1,200 a year of these are needed, two for each cart drive: the body of a 120 mm wheel with a polyurethane tread 29 mm wide. Distances run outward from the axle's middle. The tread spans 43.5 to 72.5 mm. Two bearings, 65 mm outside and 7 mm wide, sit at 51 to 58 and 61 to 68 mm on a fixed spindle; behind them a fixed cap of 83 mm diameter reaches out to 50.5 mm. A driving disc with an 86 mm rim seats at 73 mm with six M4 screws on a 75 mm circle. One wheel may have to carry 1,900 N when the other hangs free, and it passes 47 N m at peak. It should be light.

The core is turned from a sawn 6061 blank, for low mass and because its bearing seats need a lathe anyway. It is 105 mm across, which leaves 7.5 mm for the tread.

The polyurethane is moulded on. Two grooves, 4 mm wide and 1.5 mm deep, key it against creeping sideways, and the rim is knurled and primed against slip.

The inner side is hollowed to 88.4 mm so that the wheel reaches over the fixed cap with 2.7 mm to spare; the tread can then stand close to the axle's middle. An annular pocket goes deeper, to 61 mm, and saves weight round the inner bearing while leaving 3.5 mm of wall.

Both bearing seats are bored 0.025 mm under size, so the outer rings stay tight in aluminium, with a 3 mm land between them as a stop. The M4 threads are 8 mm deep and pass the torque at about 210 N each.

CAD program (CadQuery, mm):

```python
"""Wheel core."""

import cadquery as cq

WHEEL_PRESS = 0.025
EDGE = 0.3  # chamfer of turned edges
PITCH = {4: 0.7}
WHEEL_BEARING, WHEEL_SEATS = (50, 65, 7), (51, 61)
WHEEL_SHIM = WHEEL_SEATS[1] + WHEEL_BEARING[2]
WHEEL_IN = 43.5
WHEEL_OUT = 72.5
CORE_D = 105
WHEEL_PILOT = 86
WHEEL_WEB = 73
WHEEL_RIM = 74.5
WHEEL_HOLES, WHEEL_THREAD = (75, 6, 30), 8  # circle, count and start angle; depth
RIM_GROOVES, RIM_GROOVE_W, RIM_GROOVE_D = (48, 64), 4, 102  # they key the tyre on
WHEEL_FLOOR, HOLLOW_CIRCLE, HOLLOW_W, HOLLOW_END = 52, 80, 8, 61
WHEEL_BORE, WHEEL_SHOULDER = WHEEL_BEARING[1] - WHEEL_PRESS, WHEEL_SEATS[0] + WHEEL_BEARING[2]
HOLLOW_MOUTH = HOLLOW_CIRCLE + HOLLOW_W + 0.4

# the knurl on its rim is drawn plain
OUTSIDE = [(CORE_D, WHEEL_IN), (CORE_D, WHEEL_OUT), (92, WHEEL_OUT), (92, WHEEL_RIM)]
INSIDE = [
    (99 + 2 * EDGE, WHEEL_IN), (99, WHEEL_IN + EDGE), (99, WHEEL_IN + 1.5),
    (HOLLOW_MOUTH + 2 * EDGE, WHEEL_IN + 1.5), (HOLLOW_MOUTH, WHEEL_IN + 1.5 + EDGE), (HOLLOW_MOUTH, WHEEL_FLOOR),
    (WHEEL_BORE + 2 * EDGE, WHEEL_FLOOR), (WHEEL_BORE, WHEEL_FLOOR + EDGE), (WHEEL_BORE, WHEEL_SHOULDER),
    (61 + 2 * EDGE, WHEEL_SHOULDER), (61, WHEEL_SHOULDER + EDGE),
    (61, WHEEL_SEATS[1] - EDGE), (61 + 2 * EDGE, WHEEL_SEATS[1]),
    (WHEEL_BORE, WHEEL_SEATS[1]), (WHEEL_BORE, WHEEL_SHIM - EDGE), (WHEEL_BORE + 2 * EDGE, WHEEL_SHIM),
    (67, WHEEL_SHIM), (67, WHEEL_WEB - EDGE), (67 + 2 * EDGE, WHEEL_WEB),
    (WHEEL_PILOT, WHEEL_WEB), (WHEEL_PILOT, WHEEL_RIM - EDGE), (WHEEL_PILOT + 2 * EDGE, WHEEL_RIM),
]


def turned(points):
    """A solid turned about Z, from diameters and heights."""
    return (
        cq.Workplane("XZ")
        .polyline([(d / 2, z) for d, z in points])
        .close()
        .revolve(360, (0, 0, 0), (0, 1, 0))
    )


def ring(bore, d, low, high):
    """A plain ring or groove about Z."""
    return cq.Workplane("XY", origin=(0, 0, low)).circle(d / 2).circle(bore / 2).extrude(high - low)


def holes(d, depth):
    circle, count, start = WHEEL_HOLES
    return (
        cq.Workplane("XY", origin=(0, 0, WHEEL_WEB))
        .polarArray(circle / 2, start, 360, count)
        .circle(d / 2)
        .extrude(-depth)
    )


def tapped_holes(d, depth):
    """Blind threads, with their core holes two pitches deeper."""
    return holes(d, depth).union(holes(d - PITCH[d], depth + 2 * PITCH[d]))


core = turned(OUTSIDE + INSIDE[::-1])
for z in RIM_GROOVES:
    core = core.cut(ring(RIM_GROOVE_D, CORE_D + 2, z, z + RIM_GROOVE_W))
core = core.cut(ring(HOLLOW_CIRCLE - HOLLOW_W, HOLLOW_CIRCLE + HOLLOW_W, WHEEL_FLOOR, HOLLOW_END))
core = core.cut(tapped_holes(4, WHEEL_THREAD))

result = core
```
